Please design the link between a robot's shoulder and elbow, 300 a year. The datum is the shoulder axis and the plane of both reducers' output discs.

- Shoulder disc: 125 mm, eighteen M8, two 12 mm dowels.
- Elbow disc: 700 mm away, same plane, 88 mm, nine M8, two 8 mm dowels.
- On the elbow axis, 53 mm in front of the plane: the flange of a crank's journal, 96 mm, pilot 30, six M6.
- Behind the plane: buffers that stop the link, at 114 and 130 mm from the shoulder and 104 from the elbow.
- Alongside runs a levelling rod. When folded, its eye, 64 mm across, lies 104 mm off the link's centre line, 354 mm along it from the shoulder, and 12 to 48 mm in front of the plane.
- On the front face: a 25 mm cable conduit, with a clip on one M6, 172 mm along the link, and a splitter on two M5, at 500 mm.
- For setting the zero: two 6 mm pins, one from the rod's bracket into the link's back, 141 mm from the shoulder, and one through the link into the forearm, 83 mm from the elbow.

The shoulder drive gives 1,960 N m at peak and 3,920 in an emergency stop; the elbow's limit is 1,225. Every kilogram here loads the shoulder motor. Grease must stay in both reducers.

Weight counts and the bending is large, so the arm is a closed box: A356, sand cast round one core, with 9 mm walls. The core rests on two stalks, and thin covers close the holes that they leave.

The box is 59 mm thick and 107 deep at 400 mm from the shoulder. The full 1,960 N m there gives about 35 MPa, and some 45 beside the pocket for the rod's eye. Both reducer seats are shallow pilots machined from one side, so the two axes come out parallel.

Aluminium is soft under screw heads, so each M8 gets a hardened washer in a counterbore, at about 160 MPa. Friction of the eighteen screws holds some 2,060 N m. The dowels help with the emergency stop, and their holes are 0.1 mm oversize so that only the pilot centres.

A ramp and a lug at the hub, and two lugs at the head, reach back to the buffers. A pocket in the lower edge gives the rod's eye room while a buffer is crushed. O-rings round the discs' bores keep the grease in.

The part in CadQuery (millimetres):

```python
"""Upper arm. The shoulder axis is z, and x runs to the elbow. The plane of the reducers' discs is at z = 82, and +y is the link's lower side when it is folded."""

import math
import cadquery as cq

O, X, Y, Z = cq.Vector(0, 0, 0), cq.Vector(1, 0, 0), cq.Vector(0, 1, 0), cq.Vector(0, 0, 1)
PITCH = {3: 0.5, 4: 0.7, 5: 0.8, 6: 1, 8: 1.25, 10: 1.5, 12: 1.75, 16: 2}
POINT = math.tan(math.radians(20))  # height of a 140 degree drill's point over its radius
STOCK, SEAT, DRAFT = 2.5, 1.6, 2  # on machined faces of castings; depth of seats milled into a cast face; degrees
SLOPE = math.tan(math.radians(DRAFT))
BROKEN = 0.3  # chamfer on the cut edges that a hand meets; round the faces of castings it is cut but not drawn
DOWEL_SLIP = 0.1
DOWEL_ROOM = 1
CORD_RECESS = 1.5


def polar(r, angle):
    return cq.Vector(r * math.cos(math.radians(angle)), r * math.sin(math.radians(angle)), 0)


def corners(a, b):
    return [cq.Vector(i * a / 2, j * b / 2, 0) for i, j in ((1, 1), (-1, 1), (-1, -1), (1, -1))]


def moved(points, by):
    return [p + by for p in points]


def swung(point, angle):
    c, s = math.cos(math.radians(angle)), math.sin(math.radians(angle))
    return cq.Vector(point.x * c - point.y * s, point.x * s + point.y * c, point.z)


def turned(*profile):
    """A solid of revolution about Z from (diameter, z) corners."""
    return cq.Workplane("XZ").polyline([(d / 2, z) for d, z in profile]).close().revolve(360, (0, 0, 0), (0, 1, 0)).val()


def placed(tool, at, way):
    """Copies of a tool at the points `at` of a face that looks along `way`."""
    return [tool.moved(cq.Plane(p, X, way).location) for p in at]


def bore(at, way, d, depth, lead=0):
    """Round holes with flat floors, from the points `at` of a face that looks along `way`; `lead` chamfers the mouth."""
    mouth = [(d + 2 * lead, 0), (d, -lead)] if lead else [(d, 0)]
    return placed(turned((0, 0), *mouth, (d, -depth), (0, -depth)), at, way)


def tap(at, way, d, depth, drill=0, fine=0):
    """Tapped holes. A blind one is drilled two pitches deeper; `drill` gives another depth, as for a through hole."""
    pitch = fine or PITCH[d]
    core = round(d - pitch + 0.01, 1)
    drilled = drill or depth + 2 * pitch
    floor = [(core, -depth), (core, -drilled), (0, -drilled - POINT * core / 2)] if drilled > depth else [(0, -depth)]
    return placed(turned((0, 0), (d, 0), (d, -depth), *floor), at, way)


def pad(at, way, length, width, r, depth):
    """Flats of length x width with corners r, milled `depth` into a face."""
    return placed(cq.Workplane("XY").rect(length, width).extrude(-depth).edges("|Z").fillet(r).val(), at, way)


def joined(solids):
    return solids[0].fuse(*solids[1:]).clean()


def outline(*points):
    """A face from (x, y) or (x, y, corner radius), counterclockwise."""
    face = cq.Face.makeFromWires(cq.Wire.makePolygon([cq.Vector(p[0], p[1], 0) for p in points], close=True))
    for p in points:
        if len(p) > 2:
            corner = cq.Vector(p[0], p[1], 0)
            face = face.fillet2D(p[2], [min(face.Vertices(), key=lambda v: (v.Center() - corner).Length)])
    return face


def drafted(face, start, end, edge=0.0, draft=DRAFT):
    """A flat outline drawn from z = start to z = end, narrowing by the draft, with its far edge rounded."""
    near = face.outerWire()
    far = near.offset2D(-abs(end - start) * math.tan(math.radians(draft)), "intersection")[0]
    solid = cq.Solid.makeLoft([near.translate(Z * start), far.translate(Z * end)], True)
    if edge:
        return cq.Workplane(obj=solid).faces(">Z" if end > start else "<Z").edges().fillet(edge).val()
    return solid


def flowing(plan, parting, face, rise):
    """Half of a flowing link, from its parting to a flat face. plan(inset, share) is its outline, drawn in by the draft
    and by a share of each row's rounding; the rounding takes the last `rise` of the height."""
    way, height = math.copysign(1, face - parting), abs(face - parting)

    def level(h, share):
        return plan(h * SLOPE, share).moved(cq.Location(Z * (parting + way * h)))

    turns = [math.radians(a) for a in (0, 18, 36, 54, 72)]
    crown = [level(height - rise + rise * math.sin(a) / math.sin(turns[-1]), (1 - math.cos(a)) / (1 - math.cos(turns[-1]))) for a in turns]
    return [cq.Solid.makeLoft([level(0, 0), crown[0]], True), cq.Solid.makeLoft(crown)]


def bone(first, last, rows):
    """The plan of a link with round ends (x, y, radius, angle at which the flank leaves, rounding) and flanks through
    rows (x, y low, y high, rounding low, rounding high)."""
    def plan(inset, share):
        ends = []
        for (x, y, r, angle, edge), way in ((first, 1), (last, -1)):
            r, a = r - inset - share * edge, math.radians(angle)
            ends.append((
                [cq.Vector(x + way * r * math.sin(a), y + s * r * math.cos(a), 0) for s in (-1, 1)],
                cq.Vector(x - way * r, y, 0),
                [cq.Vector(math.cos(a), -way * s * math.sin(a), 0) for s in (-1, 1)],
            ))
        (p, tip_p, way_p), (q, tip_q, way_q) = ends
        flanks = []
        for k, s in enumerate((-1, 1)):
            through = [cq.Vector(r[0], r[1 + k] - s * (inset + share * r[3 + k]), 0) for r in rows]
            flanks.append(cq.Edge.makeSpline([p[k], *through, q[k]], tangents=[way_p[k], way_q[k]]))
        return cq.Wire.assembleEdges([flanks[0], cq.Edge.makeThreePointArc(q[0], tip_q, q[1]), flanks[1], cq.Edge.makeThreePointArc(p[1], tip_p, p[0])])
    return plan


UPPER_ARM = 700
UPPER_ANGLE, FORE_ANGLE = 143, -4.8
REAR = cq.Vector(-345, 130, 0)
SHOULDER_SPAN, ELBOW_SPAN = 141, 126
ZERO_PIN = 6


class Reducer:
    def __init__(self, reach, carrier, out_holes, pins, dowel):
        self.reach = reach  # carrier's face from the case's seat
        self.carrier = carrier
        self.out_holes = out_holes
        self.pins = pins  # reamed holes between the carrier's groups of screws
        self.dowel = dowel  # diameter, length, and how far it stands out of the carrier


def groups_of(*rows):
    return [polar(r, third + a) for third in (0, 120, 240) for r, angles in rows for a in angles]


SHOULDER_GEAR = Reducer(40, 125, groups_of((46, (-31.5, -10.5, 10.5, 31.5)), (30, (-16, 16))), [polar(48, a) for a in (60, -60)], (12, 32, 12))
ELBOW_GEAR = Reducer(32, 88, groups_of((32, (-30, 0, 30))), [polar(32, a) for a in (60, -60)], (8, 20, 8))
CARRIER_HOLE, CARRIER_WASHER = 8.5, (8.4, 15, 1.6)  # for the M8 screws that hold the upper arm; ISO 7092


def over_dowels(gear, points, way):
    """The holes that slide over the dowels in a reducer's disc, wide enough for the pitch errors of two makers: only the pilot centres."""
    d, _, out = gear.dowel
    return bore(points, way, d + DOWEL_SLIP, out + DOWEL_ROOM, 0.5)


def grease_port(points, way, length, face=4):
    """Spot faces and M10 x 1 threads for DIN 908 plugs; each gear room has a way in and a way out."""
    return bore(moved(points, way * face), way, 16, face) + tap(points, way, 10, 10, length, 1)


CRUSH_D = 30
CRUSH_LONG = 36
CRUSH_GAP = 0.5
BUFFER_T = 40
BUFFER_Z = 58.5
BUFFER_GAP = 2
STOP_MILL = 20


def stop_flat(angle, y, radii, top, floor):
    """The milled face of a stop. It runs y beside the radius at `angle`, and looks towards it."""
    inner, outer = radii
    return (
        cq.Workplane("XY", origin=(0, 0, top))
        .center((inner + outer) / 2, y - math.copysign(STOP_MILL / 2, y))
        .slot2D(outer - inner + STOP_MILL, STOP_MILL)
        .extrude(floor - top)
        .rotate((0, 0, 0), (0, 0, 1), angle)
        .val()
    )


RING_FACE = 42
FRONT_STOP_ANGLE = -69.5
FRONT_STOP_FLOOR = 46
STOP_CLEAR = 97.5
FRONT_STOP_TOP = FRONT_STOP_FLOOR + CRUSH_LONG


def stop_face(points, angle):
    """The outline of a stop, turned to its angle and kept clear of the shoulder reducer's flange."""
    clear = cq.Face.makeFromWires(cq.Wire.makeCircle(STOP_CLEAR, O, Z))
    return outline(*points).cut(clear).Faces()[0].rotate(O, Z, angle)


EYE_R = 32
EYE_NEAR = 126
CAP_T = 4
BLOCK_NEAR = 77
REAR_STOP_FLOOR = BLOCK_NEAR - CRUSH_LONG
CAST_STOP = CRUSH_D / 2 - STOCK - 2
BRACKET_ZERO = cq.Vector(208, -95, 0)
ARM_BACK, ARM_PARTING, ARM_FACE, ARM_WALL = 79, 102, 138, 9
CARRIER_Z = RING_FACE + SHOULDER_GEAR.reach
ARM_HUB, ARM_HEAD = (0, 0, 89, 9, 7), (UPPER_ARM, 0, 70, 12, 7)
ARM_ROWS = [(125, -68, 81, 26, 11), (245, -49, 71, 36, 12), (400, -44, 63, 36, 12), (530, -51, 60, 30, 11), (620, -60, 62, 18, 9)]  # x, y low, y high, facet widths
ARM_ROOM = ((195, 9, 54, 8, 12), (568, 4, 44, 2, 10), [(300, -35, 57, 26, 8), (400, -34, 54, 26, 8), (490, -37, 52, 22, 8)])
DISH_FLOOR, DISH = 112, ((0, 0, 76, 8, 10), (78, 8, 52, -22, 10), [(45, -62, 69, 10, 10)])
WINDOW = (64, 28)
COVER = (104, 44)
COVER_HOLES = [cq.Vector(s * 42, 0, 0) for s in (1, -1)]
ARM_WINDOWS = [cq.Vector(240, 10, 0), cq.Vector(520, 6, 0)]
JOURNAL_SEAT, JOURNAL_D, JOURNAL_PILOT = ARM_FACE - 3, 96, 30
JOURNAL_HOLES = groups_of((41, (50, 70)))
CONDUIT_Y = 13
CONDUIT_CLIP_X = 172
CONDUIT_REACH = 21
SPLITTER_AT, SPLITTER_HOLES = cq.Vector(500, 8, ARM_FACE - SEAT), [cq.Vector(-18, s * 21, 0) for s in (1, -1)]
HEAD_AT = X * UPPER_ARM
HEAD_TURN = -90  # of the elbow's carrier and the journal, which leaves a gap between the screws for the grease inlet
RAMP_ANGLE, RAMP_TOP = FRONT_STOP_ANGLE - UPPER_ANGLE + SHOULDER_SPAN + CRUSH_GAP, 111
RAMP = [(62, CAST_STOP, 6), (127, CAST_STOP, 6), (112, 52, 80), (80, 108, 6), (62, 100, 6)]
REAR_LUG, REAR_LUG_ROOT = [(101, -54, 5), (146, -54, 8), (149, -CAST_STOP, 4), (111, -CAST_STOP, 4)], ARM_BACK + 7
ARM_STOP_FLATS = [
    stop_flat(RAMP_ANGLE, CRUSH_D / 2, (100, 140), FRONT_STOP_FLOOR, FRONT_STOP_TOP + 3),
    stop_flat(0, -CRUSH_D / 2, (108, 162), REAR_STOP_FLOOR, ARM_BACK - 1),
]
RELIEF_AT, RELIEF_D = swung(REAR, -UPPER_ANGLE - 4), 2 * EYE_R + 6
ARM_RELIEF = bore([RELIEF_AT + Z * ARM_BACK], -Z, RELIEF_D, EYE_NEAR + CAP_T + 2 - ARM_BACK)
DOG_ANGLES = (-40, 10)  # of the two buffers on the forearm
ELBOW_STOPS = [FORE_ANGLE - UPPER_ANGLE + a + e for a, e in zip(DOG_ANGLES, (-BUFFER_GAP, ELBOW_SPAN + BUFFER_GAP))]
ELBOW_LUG_FACE, ELBOW_LUG_END, EAR_TOP = BUFFER_T / 2 - (ARM_PARTING - BUFFER_Z) * SLOPE, 41, 120
ELBOW_LUG = [(84, ELBOW_LUG_FACE, 5), (124, ELBOW_LUG_FACE, 5), (120, 46, 12), (84, 50, 5)]
EAR = [(40, -16), (84, ELBOW_LUG_FACE, 10), *ELBOW_LUG[1:3], (30, 56)]


def on_head(points, z):
    return [HEAD_AT + swung(p, HEAD_TURN) + Z * z for p in points]


ELBOW_ZERO = cq.Vector(-82, -10, 0)  # from the elbow, along the upper arm
ARM_HUB_PILOT = bore([Z * ARM_BACK], -Z, SHOULDER_GEAR.carrier, CARRIER_Z - ARM_BACK, 0.5)
ARM_HEAD_PILOT = bore([HEAD_AT + Z * ARM_BACK], -Z, ELBOW_GEAR.carrier, CARRIER_Z - ARM_BACK, 0.5)
ARM_CORD_SEATS = bore([Z * CARRIER_Z, HEAD_AT + Z * CARRIER_Z], -Z, 44, CORD_RECESS)  # round each carrier's bore
WASHER_SEAT, WASHER_T = CARRIER_WASHER[1] + 0.5, CARRIER_WASHER[2]
HUB_SCREWS = moved(SHOULDER_GEAR.out_holes, Z * DISH_FLOOR)
ARM_HUB_HEADS = bore(HUB_SCREWS, Z, WASHER_SEAT, 8 + WASHER_T, BROKEN)
ARM_HUB_HOLES = bore(HUB_SCREWS, Z, CARRIER_HOLE, DISH_FLOOR - CARRIER_Z)
ARM_PLUG_FACE = bore([Z * DISH_FLOOR], Z, 28, 2)
ARM_PLUG_THREAD = tap([Z * (DISH_FLOOR - 2)], Z, 20, 18, DISH_FLOOR - CARRIER_Z - 1, 1.5)
ARM_JOURNAL_SEAT = bore([HEAD_AT + Z * ARM_FACE], Z, JOURNAL_D + 2, ARM_FACE - JOURNAL_SEAT)
ARM_JOURNAL_CORD = bore([HEAD_AT + Z * JOURNAL_SEAT], Z, 44, CORD_RECESS)
ARM_JOURNAL_PILOT = bore([HEAD_AT + Z * (JOURNAL_SEAT - CORD_RECESS)], Z, JOURNAL_PILOT, JOURNAL_SEAT - CARRIER_Z - 2 * CORD_RECESS, 0.5)
HEAD_SCREWS = on_head(ELBOW_GEAR.out_holes, JOURNAL_SEAT)
ARM_HEAD_HEADS = bore(HEAD_SCREWS, Z, WASHER_SEAT, 16 + WASHER_T)
ARM_HEAD_HOLES = bore(HEAD_SCREWS, Z, CARRIER_HOLE, JOURNAL_SEAT - CARRIER_Z)
ARM_JOURNAL_THREADS = tap(on_head(JOURNAL_HOLES, JOURNAL_SEAT), Z, 6, 14)
ARM_HUB_DOWELS = over_dowels(SHOULDER_GEAR, moved(SHOULDER_GEAR.pins, Z * CARRIER_Z), -Z)
ARM_HEAD_DOWELS = over_dowels(ELBOW_GEAR, on_head(ELBOW_GEAR.pins, CARRIER_Z), -Z)
ARM_PORT = grease_port([HEAD_AT + cq.Vector(0, 66, ARM_PARTING)], Y, 54, 6)  # the elbow's grease goes in before the reducer, and leaves behind it through the forearm
ARM_SHOULDER_ZERO = bore([swung(REAR + BRACKET_ZERO, -UPPER_ANGLE) + Z * ARM_BACK], -Z, ZERO_PIN, 12)
ARM_ELBOW_ZERO = bore([HEAD_AT + ELBOW_ZERO + Z * ARM_FACE], Z, ZERO_PIN, ARM_FACE - ARM_BACK)
ARM_CLIP_THREAD = tap([cq.Vector(CONDUIT_CLIP_X, CONDUIT_Y + CONDUIT_REACH, ARM_FACE)], Z, 6, ARM_WALL + 1, ARM_WALL + 1)
ARM_SPLITTER_SEAT = pad([SPLITTER_AT + Z * SEAT], Z, 72, 58, 9, SEAT)
ARM_SPLITTER_THREADS = tap(moved(SPLITTER_HOLES, SPLITTER_AT), Z, 5, ARM_WALL + 1, ARM_WALL + 1)


def cover_seats(windows, back, wall):
    seats = pad(moved(windows, Z * back), -Z, COVER[0] + 2, COVER[1] + 2, COVER[1] / 2, SEAT)
    return seats + tap([p + q + Z * (back + SEAT) for p in windows for q in COVER_HOLES], -Z, 4, wall, wall)


def core_prints(windows, start, end):
    """The stalks by which a core rests in the mould; they leave the core holes."""
    window = outline(*[(p.x, p.y, WINDOW[1] / 2 - 1) for p in corners(*WINDOW)])
    return [drafted(window.translate(p), start, end, 0, 1) for p in windows]


ARM_COVER_SEATS = cover_seats(ARM_WINDOWS, ARM_BACK, ARM_WALL)


def upper_arm_casting():
    plan, dish = bone(ARM_HUB, ARM_HEAD, ARM_ROWS), bone(*DISH)
    back = bone(ARM_HUB, ARM_HEAD, [(*r[:3], 8, 8) for r in ARM_ROWS])
    ramp = outline(*RAMP).rotate(O, Z, RAMP_ANGLE)
    inner, outer = (cq.Location(HEAD_AT, Z, angle) for angle in ELBOW_STOPS)
    ear = outline(*EAR).moved(outer)
    outer_lug = outline(*ELBOW_LUG).moved(outer)
    inner_lug = outline(*[(x, -y, r) for x, y, r in reversed(ELBOW_LUG)]).moved(inner)
    return (
        cq.Workplane(obj=joined(flowing(plan, ARM_PARTING, ARM_FACE, 26) + flowing(back, ARM_PARTING, ARM_BACK, 10)))
        .union(drafted(ramp, ARM_PARTING, RAMP_TOP, 3))
        .union(drafted(ramp, ARM_PARTING, ARM_BACK + 0.5))
        .union(drafted(stop_face(RAMP, RAMP_ANGLE), ARM_PARTING, FRONT_STOP_FLOOR))
        .union(drafted(outline(*REAR_LUG), REAR_LUG_ROOT, REAR_STOP_FLOOR, 2))
        .union(drafted(ear, ARM_PARTING, EAR_TOP, 3))
        .union(drafted(ear, ARM_PARTING, ARM_BACK + 0.5))
        .union(drafted(outer_lug, ARM_PARTING, ELBOW_LUG_END, 2))
        .union(drafted(inner_lug, ARM_PARTING, ELBOW_LUG_END, 2))
        .cut(joined(flowing(dish, ARM_FACE + 2, DISH_FLOOR, 14)))
    )


def upper_arm_room():
    first, last, rows = ARM_ROOM
    back = bone((*first[:4], 5), (*last[:4], 5), [(*r[:3], 5, 5) for r in rows])
    room = cq.Workplane(obj=joined(flowing(bone(*ARM_ROOM), ARM_PARTING, ARM_FACE - ARM_WALL, 20) + flowing(back, ARM_PARTING, ARM_BACK + ARM_WALL, 7)))
    # the wall round the relief, drafted both ways from the parting
    d = RELIEF_D + 2 * ARM_WALL
    top, bottom = d + 2 * (ARM_FACE - ARM_PARTING) * SLOPE, d + 2 * (ARM_PARTING - ARM_BACK) * SLOPE
    wall = turned((0, ARM_FACE), (top, ARM_FACE), (d, ARM_PARTING), (bottom, ARM_BACK), (0, ARM_BACK))
    room = room.cut(wall.translate(RELIEF_AT))
    for stalk in core_prints(ARM_WINDOWS, ARM_BACK + ARM_WALL + 2, ARM_BACK - 30):
        room = room.union(stalk)
    return room


arm = upper_arm_casting().cut(upper_arm_room()).val()
arm = arm.cut(
    *ARM_HUB_PILOT, *ARM_HEAD_PILOT, *ARM_CORD_SEATS, *ARM_COVER_SEATS, *ARM_HUB_DOWELS, *ARM_HEAD_DOWELS,
    *ARM_SHOULDER_ZERO, *ARM_ELBOW_ZERO, *ARM_STOP_FLATS, *ARM_RELIEF,
).clean()
arm = arm.cut(
    *ARM_HUB_HEADS, *ARM_HUB_HOLES, *ARM_PLUG_FACE, *ARM_PLUG_THREAD, *ARM_JOURNAL_SEAT, *ARM_JOURNAL_CORD, *ARM_JOURNAL_PILOT,
    *ARM_HEAD_HEADS, *ARM_HEAD_HOLES, *ARM_JOURNAL_THREADS, *ARM_CLIP_THREAD, *ARM_SPLITTER_SEAT, *ARM_SPLITTER_THREADS, *ARM_PORT,
).clean()

result = cq.Workplane(obj=arm)
```
